The upright part of a robot vacuum's dock houses its electronics. Datum: middle of the dock's front edge, floor level; y back, z up, in mm.

- Base: top at z 10; at the rear it reaches x ±61 near y 67, and y 86 in the middle. Its sleeves, 5.1 bore, end at z 4.6 at (±43, 59) and (±33, 74); 2.2 screws come up through them. An opening in its top, 57 × 10 about (0, 65), lets the contacts' bosses and leads through.
- Contacts: two leaves, tops at z 6, screwed from below at (±23.5, 63); each lead leaves at y 68.5.
- Circuit board: 50 × 46 × 1.6, upright, front face y 76, lower edge z 35. Two infrared emitters at x ±3.5, z 55 face forwards; their beams must stay apart.
- Smoked pane: 76 × 48, centred at z 44, in front.
- Cap: sits at z 84; its screw bosses end at (±34, 66, 62), and no screw may show.
- Power jack: 8 mm threaded bush.

The back stands against a wall. The robot's round nose, radius 151.5, pushes with up to 15.6 N. 100,000 a year.

A deep ABS box with 1.6 mm walls, open at the top, comes off one long core; slides form the window and the jack's hole. It narrows downwards by 0.6° so that it releases.

The front is hollowed to a radius of about 110 mm, tighter than the robot's nose. The robot therefore touches towards both sides, not in the middle, and centres itself. The wall behind takes its push.

The jack goes through the left side at z 24, which leaves the bowed back free to stand against the wall. The board drops into two slotted posts that hold its lowest 14 mm. Between the emitters stands a T-shaped baffle: a web 2.3 mm thick at its foot, with a bar across its front that is 9 mm wide at the beams' height, ends each beam about 3.5° past the centre line, reckoned from the outer edge of a 3 mm emitter.

Four bosses reach down through the base's sleeves for the screws. Two more carry the contacts, with 3 mm holes beside them for the leads. Two hollow wells rise from the floor to z 62, so the cap is screwed from below and the base then hides the screws.

The part in build123d (millimetres):

```python
"""Dock tower."""

import math
from build123d import *

DRAFT = 1
RIB_DRAFT, CORE_DRAFT = 0.6, 0.55
SMALL_PILOT, SMALL_CLEAR, SMALL_BOSS = 1.75, 2.4, 4.6  # for 2.2 thread-forming screws
BOARD_T = 1.6
DOCK_FOOT = 1
RAMP_HIGH = 10
DOCK_WALL = 1.6
TOWER_FRONT, TOWER_BACK, TOWER_HOLLOW, TOWER_CROWN, DOCK_H = (50, 46), (62, 71), 58, 86, 85
CONTACT_X = 23.5
LEAF_Z = 6
CONTACT_SCREW_Y = 63
CONTACT_EYE_Y = 68.5
PANE_W, PANE_H, PANE_Z = 76, 48, 44
DOCK_SCREWS = [(side * x, y) for x, y in ((43, 59), (33, 74)) for side in (1, -1)]
CAP_SCREWS, CAP_SCREW_Z = [(-34, 66), (34, 66)], 62
DOCK_BOARD_Y = 76
DOCK_BOARD_W = 50
DOCK_BOARD_Z = 35
DOCK_JACK_Z = 24
BEAM_X, BEAM_Z, BAFFLE_Y, BAFFLE_T = 3.5, 55, 63.6, 2.3
SIDES = (-1, 1)  # left, right
CUT = Mode.SUBTRACT


def slope(angle):
    return math.tan(math.radians(angle))


def rect(x0, x1, y0, y1, corner=0):
    return outline([(x0, y0), (x1, y0), (x1, y1), (x0, y1)], corner)


def oblong(length, width, corner=0, at=(0, 0)):
    return rect(at[0] - length / 2, at[0] + length / 2, at[1] - width / 2, at[1] + width / 2, corner)


def outline(points, corner=0, grow=0):
    area = sum(x0 * y1 - x1 * y0 for (x0, y0), (x1, y1) in zip(points, points[1:] + points[:1]))
    with BuildSketch() as sketch:
        Polygon(*(points if area > 0 else points[::-1]), align=None)
        if corner:
            fillet(sketch.vertices(), corner)
        if grow:
            offset(amount=grow)
    return sketch.sketch


def disc(diameter, at=(0, 0)):
    with BuildSketch() as sketch, Locations(at):
        Circle(diameter / 2)
    return sketch.sketch


def prism(sketch, z0, z1, draft=DRAFT):
    """The sketch at z0, extruded to z1 and narrowing that way by the draft."""
    with BuildPart() as feature:
        extrude([face if face.normal_at().Z > 0 else -face for face in sketch.faces()], abs(z1 - z0), taper=draft)
        if z1 < z0:
            mirror(about=Plane.XY, mode=Mode.REPLACE)
    return Pos(0, 0, z0) * feature.part


def along_x(sketch, x0, x1, draft=0):
    """A sketch in y and z, extruded along x."""
    return Plane.YZ * prism(sketch, x0, x1, draft)


def along_y(sketch, y0, y1, draft=0):
    """A sketch in x and z, extruded along y."""
    return Plane.XZ * prism(sketch, -y0, -y1, draft)


def turned(profile, at=(0, 0)):
    """A profile of radii and heights, revolved about an upright axis."""
    with BuildPart() as feature:
        with BuildSketch(Plane.XZ):
            Polygon(*profile, align=None)
        revolve(axis=Axis.Z)
    return Pos(*at) * feature.part


def posts(points, diameter, z0, z1, draft=RIB_DRAFT, lead=0):
    """Bosses or core pins from z0 to z1, with a lead-in chamfer at z1."""
    way, tip = math.copysign(1, z1 - z0), diameter / 2 - abs(z1 - z0) * slope(draft)
    end = [(tip + lead * slope(draft), z1 - way * lead), (tip - lead, z1)] if lead else [(tip, z1)]
    post = turned([(0, z0), (diameter / 2, z0), *end, (0, z1)])
    return [Pos(*point) * post for point in points]


def bores(points, diameter, z0, z1, lead=0.3, draft=0):
    """Holes that open at z0 with a lead-in chamfer."""
    way = math.copysign(1, z1 - z0)
    bore = turned([(0, z0), (diameter / 2 + lead, z0), (diameter / 2, z0 + way * lead), (diameter / 2 - abs(z1 - z0) * slope(draft), z1), (0, z1)])
    return [Pos(*point) * bore for point in points]


def pilots(points, diameter, z0, z1):
    """Cored holes for thread-forming screws."""
    return bores(points, diameter + 0.05, z0, z1, 0.25, CORE_DRAFT)


CONTACT_SCREWS = [(side * CONTACT_X, CONTACT_SCREW_Y) for side in SIDES]


def tower_plan(grow=0):
    (fx, fy), (bx, by) = TOWER_FRONT, TOWER_BACK
    with BuildSketch() as plan:
        with BuildLine():
            ThreePointArc((-fx, fy), (0, TOWER_HOLLOW), (fx, fy))
            Line((fx, fy), (bx, by))
            ThreePointArc((bx, by), (0, TOWER_CROWN), (-bx, by))
            Line((-bx, by), (-fx, fy))
        make_face()
        fillet(plan.vertices(), 8)
        if grow:
            offset(amount=grow)
    return plan.sketch


def tower_body(inset, z1=DOCK_H - 1):
    return prism(tower_plan(-inset), z1, RAMP_HIGH + inset, RIB_DRAFT)


def pane_opening(grow=0, y0=TOWER_FRONT[1] - 40):
    return along_y(oblong(PANE_W + 2 * grow, PANE_H + 2 * grow, 5 + grow, (0, PANE_Z)), y0, TOWER_HOLLOW + 5)


def jack_seat(inset=0):
    """The middle of the tower's left side, with z pointing out. The plug leaves the back free to stand against a wall"""
    (fx, fy), (bx, by) = TOWER_FRONT, TOWER_BACK
    side = Plane((-(fx + bx) / 2, (fy + by) / 2, DOCK_JACK_Z), x_dir=(0, 0, 1), z_dir=(fy - by, fx - bx, 0))
    return side.offset(-inset - (DOCK_H - 1 - DOCK_JACK_Z) * slope(RIB_DRAFT)).location


def jack_opening():
    x, y, z = jack_seat(DOCK_WALL / 2).position
    return along_x(disc(8.3, (y, z)), x + 4, x - 50)


def cap_wells(grow=0):
    return posts(CAP_SCREWS, 7 + 2 * grow, RAMP_HIGH, CAP_SCREW_Z - DOCK_WALL + grow)


floor = RAMP_HIGH + DOCK_WALL
with BuildPart() as tower:
    add(tower_body(0))
    add([tower_body(DOCK_WALL), pane_opening(), jack_opening()], mode=CUT)
    # Bosses, wells for the cap's screws, slotted posts for the board, and holes for the contacts' leads
    add(posts(DOCK_SCREWS, SMALL_BOSS, RAMP_HIGH, DOCK_FOOT + 3.7) + posts(CONTACT_SCREWS, SMALL_BOSS + 0.6, RAMP_HIGH, LEAF_Z))
    add(posts(CONTACT_SCREWS, SMALL_BOSS, floor, floor + 2.4) + cap_wells(DOCK_WALL))
    add(cap_wells() + posts(CAP_SCREWS, SMALL_CLEAR, CAP_SCREW_Z, CAP_SCREW_Z - DOCK_WALL, 0), mode=CUT)
    add([prism(oblong(4, 5.4, at=(side * (DOCK_BOARD_W / 2 + 0.1), DOCK_BOARD_Y + BOARD_T / 2)), floor, DOCK_BOARD_Z + 14, RIB_DRAFT) for side in SIDES])
    add(prism(oblong(DOCK_BOARD_W + 0.7, BOARD_T + 0.6, at=(0, DOCK_BOARD_Y + BOARD_T / 2)), DOCK_BOARD_Z + 14, DOCK_BOARD_Z, RIB_DRAFT), mode=CUT)
    # Baffle between the homing emitters. Its cross bar ends each beam 3.5 degrees past the centre line
    web, bar = rect(-BAFFLE_T / 2, BAFFLE_T / 2, BAFFLE_Y, DOCK_BOARD_Y), rect(-BEAM_X - 1.4, BEAM_X + 1.4, BAFFLE_Y, BAFFLE_Y + BAFFLE_T)
    add([prism(plan, floor, BEAM_Z + 8, CORE_DRAFT) for plan in (web, bar)])
    add(pilots(DOCK_SCREWS, SMALL_PILOT, DOCK_FOOT + 3.7, RAMP_HIGH + 0.4) + pilots(CONTACT_SCREWS, SMALL_PILOT, LEAF_Z, floor + 1.2), mode=CUT)
    add(posts([(side * CONTACT_X, CONTACT_EYE_Y) for side in SIDES], 3, RAMP_HIGH, floor, 0), mode=CUT)

result = tower.part
```
